Every powered pallet truck must show its maker, type, serial number, mass, voltage and rated load where the operator can read them. This part carries that text.

- It goes on the outside of the truck's side wall, which is 5 mm painted mild steel.
- The flat area there is 136 mm wide, between a bend at the front and the wall's free edge at the rear. Height is not a limit.
- Inside the wall, an 11 mm battery lead runs upright, 2.5 mm from the steel, with its middle 21 mm behind the bend.
- The text must be readable from 1 m and stay on for the truck's life.
- People and goods brush past, so it must not catch clothing.
- Indoor use, with wiping and mild cleaners.
- 800 a year, one on each truck.

Six lines that can be read from 1 m need a plate about the size of a hand. I choose 120 x 80 mm, which leaves room on both sides within the 136 mm flat.

It is 1 mm aluminium 5052, which doesn't rust where the paint is scratched and stands only 1 mm proud of the wall. The corners have a 3 mm radius, and tumbling after laser cutting takes the sharpness off the edges before painting.

Text printed on the paint could wear off with years of wiping. So after painting, each plate is laser-engraved through the paint to the bright aluminium, in letters 5 mm high, which can be read from 1 m. Six lines at 10 mm pitch take 55 mm of the 80 mm height. The letters are only as deep as the paint and the serial number differs on each truck, so the program leaves the text out.

An adhesive label could peel with years of wiping, so four 3.2 mm holes take 3 mm rivets. They sit 5 mm in from the edges, at 110 x 70 mm, which holds every corner down and leaves the middle free for text.

The wall's rivet holes now put the plate 12 mm behind the bend. There the tails of the front rivets, 1.8 mm high, end only 1.3 mm from the battery lead, which could chafe through on them. I therefore ask the wall's designer to move its four holes 8 mm forward, before any wall is cut. The front tails then pass almost 4 mm in front of the lead, and the plate, with the same hole pattern, still lies on the flat, 4 mm behind the bend.

The part in FreeCAD (millimetres):

```python
"""Rating plate; its text is laser-engraved through the paint, and not drawn."""

import FreeCAD as App
import Part
from FreeCAD import Vector

SIDES = (-1, 1)  # the two directions from the plate's centre
RIVET_HOLE = 3.2
PLATE_SIZE = (120, 80)
PLATE_RIVETS = (110, 70)
PLATE_T = 1


def corners_of(length, width, centre=(0, 0)):
    return [(centre[0] + a * length / 2, centre[1] + b * width / 2) for a in SIDES for b in SIDES]


plate = Part.makeBox(*PLATE_SIZE, PLATE_T, Vector(-PLATE_SIZE[0] / 2, -PLATE_SIZE[1] / 2, 0))
upright = [e for e in plate.Edges if e.BoundBox.ZLength > PLATE_T / 2]
plate = plate.makeFillet(3, upright)
rivets = [Part.makeCylinder(RIVET_HOLE / 2, PLATE_T + 2, Vector(x, y, -1)) for x, y in corners_of(*PLATE_RIVETS)]
plate = plate.cut(rivets)

result = plate
Part.show(result)
```
